An operator fastens a fixture lid by hand, many times a shift. Design the nut.

- It runs on a fixed M5 stud that ends 25 mm above the fixture.
- It bears on a 10 mm laminate lid, or on a 1 mm steel strip on top of that lid. The holes are 5.5 mm, and the strip is 19 mm wide.
- Two nuts hold each lid. Together they must keep it from sliding under 15 N as the table starts and stops.
- Fingers only, no tool.
- It must not stand above the stud's end, because a screwdriving nozzle passes over.
- Hands, dust and daily wear.
- 1,200 a year.

Finger torque is the limit. About 22 N at the rim of a 9 mm nut gives 0.1 N m, and on M5 that clamps with roughly 0.1/(0.2 x 0.005) = 100 N. With a friction of 0.2, two nuts hold 40 N against the 15 N needed.

The nut is turned from 303 stainless bar, knurled for grip (the model leaves the knurl out) and tapped right through. Stainless stands up to hands without a plating that would wear off, and 303 cuts cleanly.

It is 7 mm high: 1.4 diameters of thread and enough height for a fingertip. On lid and strip its top comes to 18 mm, well under the stud's end. Half-millimetre chamfers at both ends spare the fingers and leave an 8 mm bearing face. Over a 5.5 mm hole that is 26 mm², or about 4 MPa on the laminate. Either end can go down first.

The model, in CadQuery:

```python
"""Clamp nut."""

import cadquery as cq

result = (
    cq.Workplane("XY")
    .circle(9 / 2)
    .extrude(7)
    .faces("<Z or >Z")
    .edges()
    .chamfer(0.5)
    .faces(">Z")
    .workplane()
    .hole(5)
)
```
